We need the end segment of a robot thumb. It presses objects against the fingers with up to 44 N, on a rubber pad about 20 mm ahead of its joint.

Datum: that joint's axis, x to the tip, z to the back, y across. The segment turns from -8 to 53° in a fork 10.4 mm wide, whose cheeks end 3.3 mm ahead of the axis, are rounded about it below and lean straight back by 17° above, up to 6 mm over it, on a 3 mm pin in two bushes, 4.5 outside and 2 long. A 3 mm thick link in the middle plane pulls up to 130 N on a 2.5 mm pin at (3.8, -6.3).

An opening spring sits round the joint pin: a coil 7 mm across and 6.1 wide. Its front leg, 0.6 x 0.8, runs forward 7 mm at y = 2.75, z = 3.1.

The pad takes everything below a line from (12.4, -0.8) through (25, 2) to the front. It has a plug 9.6 long and 6.4 wide, from x = 15.2, up to z = 2.8. Keep the whole within 35 mm of the axis. 200 a year, indoors.

Seen from the joint, three things compete for 10 mm of width: bushes, link and spring. The tongue is 10 wide, with a radius of 3.2 round the pivot and 2.4 round the link pin. A pocket 6.5 wide between its ears takes the coil, and a 3.3 mm slot lets the link reach its pin below. The spring's front leg enters a 1.1 mm hole that ends at x = 7.5, so it needs no clip.

I mill the piece from 6061, which carries the joint's small holes and thin ears without inserts. The body is 17.2 mm wide at the rear and rounds off to a point 31.5 ahead of the joint. On the back a shallow face is sunk as a nail.

The belly is cut away along the pad's line. A pocket 10 x 6.8 mm goes on up to z = 4.6: it locates the pad's plug with 0.2 all round, and takes weight from the far end of the thumb.

The part in build123d (millimetres):

```python
"""Thumb tip."""

import cmath
import math
from bisect import bisect
from itertools import accumulate
from build123d import *

BUSH_D = 4.5
PIN_D = 2.5
PRESS = 0.02
PIN_HOLE = PIN_D - PRESS
CUTTER_R = 1.5
LEAD_IN = 0.2
TONGUE_W, TONGUE_R, LUG_R = 10, 3.2, 2.4
LINK_SLOT = 3.3
COIL_R = 3.1
SPRING_ROOM, LEG_HOLE = (6.5, -4.3, 4.3, 3.8), (1.1, 7.5)  # in the tip: width, lower and upper wall and floor of the coil's pocket; diameter and end of the leg's hole
LEG_HOLE_AT = ((SPRING_ROOM[0] - LEG_HOLE[0]) / 2, COIL_R - 0.04)
NAIL_DEEP = 0.7
POCKET_HALF = 3.4
THUMB_TIP_PIN = (3.8, -6.3)
THUMB_TIP_ROWS = [
    (0, 8.6, -9, 6, 3, 3.4, 0), (8, 8.6, -8.4, 7.4, 2.7, 3.2, 0.3), (13, 8.4, -7.6, 8.4, 2.4, 2.9, 0.8), (21, 7.6, -5.8, 7.4, 2.2, 2.5, 1.2),
    (26.6, 6, -3.8, 5.8, 2.1, 2.1, 1.4), (30, 3.8, -1.6, 4, 2, 2, 1.3), (31.5, 0.8, 0.6, 1.8, 2, 2, 1.2)]
THUMB_TIP_PAD_EDGE = [(11.4, -11), (12.4, -0.8, 7), (25, 2, 20), (34, 2.2)]
THUMB_NAIL_EDGE = [(10.4, 11), (17.6, 4.2, 7), (34, 2.8)]
THUMB_TIP_POCKET = (15, 25, 4.6)


def outline(points):
    """A face from corners (u, v), or (u, v, r) where the corner is rounded."""
    corners, runs = [Vector(p[0], p[1]) for p in points], []
    for k, p in enumerate(points):
        here = corners[k]
        if len(p) == 2:
            runs.append((here, None, here))
            continue
        a, b = (corners[k - 1] - here).normalized(), (corners[(k + 1) % len(points)] - here).normalized()
        half = math.acos(a.dot(b)) / 2
        back = p[2] / math.tan(half)
        runs.append((here + a * back, here + (a + b).normalized() * (p[2] / math.sin(half) - p[2]), here + b * back))
    edges = []
    for run, following in zip(runs, runs[1:] + runs[:1]):
        if run[1] is not None:
            edges.append(Edge.make_three_point_arc(*run))
        if (following[0] - run[2]).length > 1e-6:
            edges.append(Edge.make_line(run[2], following[0]))
    return Face(Wire(edges))


def lobes(circles):
    """A face whose edge runs counter-clockwise round circles (u, v, r); r < 0 is a hollow, 0 a corner."""
    tangents, edges = [], []
    for (u, v, r), (u2, v2, r2) in zip(circles, circles[1:] + circles[:1]):
        step = complex(u2 - u, v2 - v)
        out = step / abs(step) * cmath.exp(-1j * math.acos((r - r2) / abs(step)))
        tangents.append((complex(u, v) + r * out, complex(u2, v2) + r2 * out))
    for (u, v, r), (_, arrive), (leave, onward) in zip(circles, tangents[-1:] + tangents, tangents):
        if r:
            centre, way = complex(u, v), math.copysign(1, r)
            turn = (way * cmath.phase((leave - centre) / (arrive - centre))) % math.tau
            middle = centre + (arrive - centre) * cmath.exp(0.5j * way * turn)
            edges.append(Edge.make_three_point_arc(*((p.real, p.imag) for p in (arrive, middle, leave))))
        edges.append(Edge.make_line((leave.real, leave.imag), (onward.real, onward.imag)))
    return Face(Wire(edges))


def box(u0, u1, v0, v1, r=0):
    return outline([(u, v, r) if r else (u, v) for u, v in ((u0, v0), (u1, v0), (u1, v1), (u0, v1))])


def discs(points, d):
    return [Face(Wire([Edge.make_circle(d / 2, Plane((u, v, 0)))])) for u, v in points]


def on_plane(plane, sketch):
    return [plane * face for face in (sketch if isinstance(sketch, list) else [sketch])]


def along_x(sketch, x0, x1, mode=Mode.ADD):
    """Extrudes a sketch drawn in (y, z)."""
    return extrude(on_plane(Plane.YZ.offset(x0), sketch), x1 - x0, dir=(1, 0, 0), mode=mode)


def along_y(sketch, y0, y1, mode=Mode.ADD):
    """Extrudes a sketch drawn in (x, z)."""
    return extrude(on_plane(Plane.XZ.offset(-y0), sketch), y1 - y0, dir=(0, 1, 0), mode=mode)


def along_z(sketch, z0, z1, mode=Mode.ADD):
    """Extrudes a sketch drawn in (x, y)."""
    return extrude(on_plane(Plane.XY.offset(z0), sketch), z1 - z0, dir=(0, 0, 1), mode=mode)


def across(sketch, width=120, mode=Mode.ADD):
    """Extrudes a side outline to both sides."""
    return along_y(sketch, -width / 2, width / 2, mode)


def lead_ins(points, d, y, way):
    """Chamfers the mouths of cross holes on the face at y, which looks along way."""
    for x, z in points:
        add(Solid.make_cone(d / 2, d / 2 + LEAD_IN + 0.3, LEAD_IN + 0.3, Plane((x, y - way * LEAD_IN, z), z_dir=(0, way, 0))), mode=Mode.SUBTRACT)


def even(rows, count):
    """Rows at even steps, on curves that pass through the given ones and never overshoot them."""
    steps = [math.hypot(b[0] - a[0], max(abs(v - u) for u, v in zip(a[1:4], b[1:4]))) for a, b in zip(rows, rows[1:])]
    rates = [[(v - u) / h for u, v in zip(a, b)] for a, b, h in zip(rows, rows[1:], steps)]
    slopes = [rates[0], *([2 * p * q / (p + q) if p * q > 0 else 0 for p, q in zip(a, b)] for a, b in zip(rates, rates[1:])), rates[-1]]
    starts, out = [0, *accumulate(steps)], []
    for s in (i * starts[-1] / (count - 1) for i in range(count)):
        k = min(bisect(starts, s), len(steps)) - 1
        t, h = (s - starts[k]) / steps[k], steps[k]
        out.append([(1 + 2 * t) * (1 - t) ** 2 * a + t * (1 - t) ** 2 * h * p + t * t * (3 - 2 * t) * b + t * t * (t - 1) * h * q
                    for a, b, p, q in zip(rows[k], rows[k + 1], slopes[k], slopes[k + 1])])
    return out


def oval(x, half, low, high, full_low, full_high, mid, middle=0, inset=0, relief=None, spans=14):
    """A full oval across X, in two halves; relief(x, y) sinks the upper one."""
    edges = []
    for rise, power, sink, count in ((high - inset - mid, full_high, relief, 44 if relief else spans), (low + inset - mid, full_low, None, spans)):
        turns = [k * math.pi / 600 for k in range(601)]
        fine = [Vector(x, middle + (half - inset) * math.copysign(abs(math.cos(t)) ** (2 / power), math.cos(t)),
                       mid + rise * (math.sin(t) ** (2 / power) if 0 < k < 600 else 0)) for k, t in enumerate(turns)]
        run = [0, *accumulate((b - a).length for a, b in zip(fine, fine[1:]))]
        spots = [(bisect(run, s := run[-1] * k / count) - 1, s) for k in range(1, count)]
        points = [fine[i] + (fine[i + 1] - fine[i]) * ((s - run[i]) / (run[i + 1] - run[i])) for i, s in spots]
        points = [fine[0], *(p - Vector(0, 0, sink(x, p.Y)) if sink else p for p in points), fine[-1]]
        ways = [Vector(0, 0, way * math.copysign(run[-1] / count, rise)) for way in (1, -1)]
        edges.append(Edge.make_spline(points, ways, parameters=list(range(count + 1)), scale=False))
    return Wire(edges)


def sculpt(rows, inset=0, count=18, **how):
    """A smooth solid along X through rows; inset gives the same body so much thinner all round."""
    return Solid.make_loft([oval(*row, inset=inset, **how) for row in even(rows, count)])


def under(edge, floor=-40):
    """The side outline of everything below an edge."""
    return outline([*edge, (edge[-1][0], floor), (edge[0][0], floor)])


def tongue_holes(pin, width=TONGUE_W, pivot=(0, 0)):
    """Seats for two bushes, and the hole of a link pin."""
    for point, d in ((pivot, BUSH_D), (pin, PIN_HOLE)):
        across(discs([point], d), mode=Mode.SUBTRACT)
        for way in (1, -1):
            lead_ins([point], d, way * width / 2, way)


def tip_pocket(pocket, play=0):
    return box(pocket[0] + play, pocket[1] - play, play - POCKET_HALF, POCKET_HALF - play, 3.1 - play)


def spring_room():
    """A pocket for the coil between the tongue's ears, and a hole for the front leg"""
    wide, low, high, floor = SPRING_ROOM
    along_x(box(-wide / 2, wide / 2, low, high, 1.3), -8, floor, Mode.SUBTRACT)
    along_x(discs([LEG_HOLE_AT], LEG_HOLE[0]), floor, LEG_HOLE[1], Mode.SUBTRACT)


def nail_recess(rows, edge):
    """The skin that a nail lacks above its edge; it thins toward the point."""
    with BuildPart() as recess:
        across(under(edge, 12))
        add(sculpt([(x - 0.25, half * (1 - NAIL_DEEP / 8), low, top - NAIL_DEEP * half / 7, *rest) for x, half, low, top, *rest in rows[1:]]), mode=Mode.SUBTRACT)
    return recess.part


with BuildPart() as tip:
    add(sculpt(THUMB_TIP_ROWS))
    add(nail_recess(THUMB_TIP_ROWS, THUMB_NAIL_EDGE), mode=Mode.SUBTRACT)
    across(under(THUMB_TIP_PAD_EDGE), mode=Mode.SUBTRACT)
    across(outline([(-2, 9), (2.2, 9), (3.7, 0, 3), (10, -9), (10, -12), (-2, -12)]), mode=Mode.SUBTRACT)
    across(lobes([(0, 0, TONGUE_R), (*THUMB_TIP_PIN, LUG_R), (9.6, -6, 0), (9.6, 2.5, 0)]), TONGUE_W)
    along_z(box(-8, THUMB_TIP_PIN[0] + 4.2, -LINK_SLOT / 2, LINK_SLOT / 2, CUTTER_R), -12, TONGUE_R + 0.3, Mode.SUBTRACT)
    along_z(tip_pocket(THUMB_TIP_POCKET), -12, THUMB_TIP_POCKET[2], Mode.SUBTRACT)
    spring_room()
    tongue_holes(THUMB_TIP_PIN)

result = tip.part
```
